This hinge piece carries a robot's screen head and tilts it from 15° down to 55° up. From the middle of the tilt axis, its left side runs on a 25 x 32 x 4 bearing ending at 20 mm, round a fixed 25 mm sleeve that reaches 2 mm past the middle, and its screws' heads 3.6 mm; its right side runs on a 17 x 26 x 5 bearing ending at 20 mm. The drive arrives in a 14 x 16 x 6 tolerance ring, 4.2 to 10.2 mm right, slipping at 2.5 N m. Steel cheeks stand 23 mm out; the right one's notch, open outward from radius 13.1 mm, spans 63.5° to 136.5° up from ahead, plus 4.5 mm at each end, and must stop the travel under a dome of radius 18.7 mm. The head's frame seats 32 mm ahead and, on two M4 screws 21.5 mm ahead (at 0 and 14 mm left), 12 mm below. A 3 mm harness enters through the right bearing and ends in a 15 x 8 x 8 mm plug facing the head, its long side upright, 10.8 mm right and 2.5 mm below. A hand adds 100 N, 120 mm from the axis. 2,000 a year.

Everything here shares one axis, so I want one solid piece: a length of 6063-T6 extrusion, 40 mm without its stop, a 37 mm round with an arm 19 mm thick, bored from both ends, milled and anodised black.

The bearing seats leave 2.5 mm of wall at the left. Between the bores stands a 6.8 mm web; the tolerance ring sits 6 mm deep in it, against a thin lip.

A hand's 100 N x 120 mm = 12 N m far exceeds the clutch, so the stop has to be solid. A dog 9 mm wide and 4 mm deep, 80° above the arm, projects 6 mm, the last 3 mm of it in the cheek's notch. At a mean radius of 15.5 mm it takes 770 N, which bends its root to about 64 MPa. Its outer face is milled to radius 17.5, so it passes 1.2 mm under the dome.

The arm's end and lower face meet the head's frame, with two tapped M4 holes below. An 8 mm hole leads the harness from the right bore to a pocket for the plug.

The model, in FreeCAD:

```python
"""Knuckle. The origin is the middle of the tilt axis. With the arm pointing ahead, x runs left, y (BACK) up and z ahead."""

import math
import FreeCAD as App
import Part
from FreeCAD import Vector

BACK = Vector(0, 1, 0)
LEFT = Vector(1, 0, 0)
BOND_GAP = 0.04
KNUCKLE_R, KNUCKLE_HALF, KNUCKLE_WEB = 18.5, 20, (-11, -4.2)
ARM_SIDES, ARM_LENGTH = (-12, 7), 32  # its lower and upper face
ARM_SCREWS, ARM_SCREW_Z = (0, 14), 21.5  # they go into the lower face
ARM_CABLE_X = -10.8
ARM_CABLE_D = 8
ARM_CABLE_END = 9.5
HEAD_PLUG, HEAD_PLUG_Y = (15, 8), sum(ARM_SIDES) / 2  # the harness's plug, sunk in the arm's end: length, depth
MOTOR_BEARING, HUB_BEARING = (25, 32, 4), (17, 26, 5)  # 6705, 6803
KNUCKLE_BORES = {  # bored from the left (1) and the right (-1): diameter, and how far the floor lies outward from the middle
    1: [(MOTOR_BEARING[1] + BOND_GAP, KNUCKLE_HALF - MOTOR_BEARING[2]), (29, KNUCKLE_WEB[1])],
    -1: [(HUB_BEARING[1] + BOND_GAP, KNUCKLE_HALF - HUB_BEARING[2]), (22, -KNUCKLE_WEB[0])],
}
CLUTCH = (14, 16, 6)
CLUTCH_LIP_D = 14.6
STOP_DOG, STOP_R, STOP_TURN = (9, 6), 13.5, 80  # width and height; its inner face; its angle from the arm
STOP_CREST_R = KNUCKLE_R - 1  # its outer face, which swings under the neck's dome


def tapped_hole(d, core, thread, depth):
    """A blind hole along BACK: the thread at its major diameter, and the drill's run-out under it."""
    drill = Part.makeCylinder(core / 2, depth, Vector(0, 0, 0), BACK)
    tip = Part.makeCone(core / 2, 0, core * 0.3, BACK * depth, BACK)
    return Part.makeCylinder(d / 2, thread, Vector(0, 0, 0), BACK).multiFuse([drill, tip])


def neck_fillet(y, out, r):
    """The arc from the round to the arm's side at y, which faces out (1 or -1): its start, middle and end."""
    v = y + out * r
    centre = Vector(0, v, math.sqrt((KNUCKLE_R + r) ** 2 - v ** 2))
    start, end = centre * (KNUCKLE_R / (KNUCKLE_R + r)), Vector(0, y, centre.z)
    toward = (start - centre) + (end - centre)
    return start, centre + toward * (r / toward.Length), end


def end_fillet(y, out, r):
    """The arc from the arm's side at y to its end: its start, middle and end."""
    s = r * math.sqrt(0.5)
    return (
        Vector(0, y, ARM_LENGTH - r),
        Vector(0, y - out * (r - s), ARM_LENGTH - r + s),
        Vector(0, y - out * r, ARM_LENGTH),
    )


def knuckle_section():
    lower, upper = ARM_SIDES
    neck_low, neck_up = neck_fillet(lower, -1, 3), neck_fillet(upper, 1, 3)
    end_low, end_up = end_fillet(lower, -1, 1), end_fillet(upper, 1, 1)
    curves = [
        Part.Arc(*neck_up),
        Part.LineSegment(neck_up[2], end_up[0]),
        Part.Arc(*end_up),
        Part.LineSegment(end_up[2], end_low[2]),
        Part.Arc(*reversed(end_low)),
        Part.LineSegment(end_low[0], neck_low[2]),
        Part.Arc(*reversed(neck_low)),
        Part.Arc(neck_low[0], Vector(0, 0, -KNUCKLE_R), neck_up[0]),
    ]
    return Part.Face(Part.Wire([c.toShape() for c in curves]))


(wide, high), (plug_l, plug_depth) = STOP_DOG, HEAD_PLUG
part = knuckle_section().translated(LEFT * -KNUCKLE_HALF).extrude(LEFT * (2 * KNUCKLE_HALF))

# the dog that ends the range
dog_base = Vector(-KNUCKLE_HALF - high, 0, 0)
dog = Part.makeBox(high, KNUCKLE_R, wide, dog_base + Vector(0, KNUCKLE_R / 2, -wide / 2))
dog.rotate(Vector(0, 0, 0), LEFT, 90 - STOP_TURN)
dog = dog.common(Part.makeCylinder(STOP_CREST_R, high, dog_base, LEFT))
dog = dog.cut(Part.makeCylinder(STOP_R, high, dog_base, LEFT))
part = part.fuse(dog).removeSplitter()

for k, ((seat, seat_floor), (room, floor)) in KNUCKLE_BORES.items():
    out = LEFT * k
    part = part.cut(Part.makeCone(seat / 2, seat / 2 + 0.4, 0.4, out * (KNUCKLE_HALF - 0.4), out))  # lead-in
    part = part.cut(Part.makeCylinder(seat / 2, KNUCKLE_HALF - seat_floor, out * seat_floor, out))
    part = part.cut(Part.makeCylinder(room / 2, KNUCKLE_HALF - floor, out * floor, out))

# the clutch's seat
seat_x = KNUCKLE_WEB[1]
part = part.cut(Part.makeCylinder(CLUTCH_LIP_D / 2, KNUCKLE_HALF / 2, LEFT * seat_x, LEFT * -1))
part = part.cut(Part.makeCylinder(CLUTCH[1] / 2, CLUTCH[2], LEFT * (seat_x - CLUTCH[2]), LEFT))
part = part.cut(Part.makeCone(CLUTCH[1] / 2, CLUTCH[1] / 2 + 0.4, 0.4, LEFT * (seat_x - 0.4), LEFT))

for x in ARM_SCREWS:
    part = part.cut(tapped_hole(4, 3.3, 9, 12).translated(Vector(x, ARM_SIDES[0], ARM_SCREW_Z)))

# the harness's way into the head
part = part.cut(Part.makeCylinder(ARM_CABLE_D / 2, ARM_LENGTH - ARM_CABLE_END, Vector(ARM_CABLE_X, HEAD_PLUG_Y, ARM_CABLE_END)))
r, half = ARM_CABLE_D / 2, (plug_l - ARM_CABLE_D) / 2
slot = Part.Wire([
    Part.LineSegment(Vector(r, -half, 0), Vector(r, half, 0)).toShape(),
    Part.Arc(Vector(r, half, 0), Vector(0, half + r, 0), Vector(-r, half, 0)).toShape(),
    Part.LineSegment(Vector(-r, half, 0), Vector(-r, -half, 0)).toShape(),
    Part.Arc(Vector(-r, -half, 0), Vector(0, -half - r, 0), Vector(r, -half, 0)).toShape(),
])
plug = Part.Face(slot).extrude(Vector(0, 0, plug_depth))
part = part.cut(plug.translated(Vector(ARM_CABLE_X, HEAD_PLUG_Y, ARM_LENGTH - plug_depth)))

result = part.removeSplitter()
Part.show(result)
```
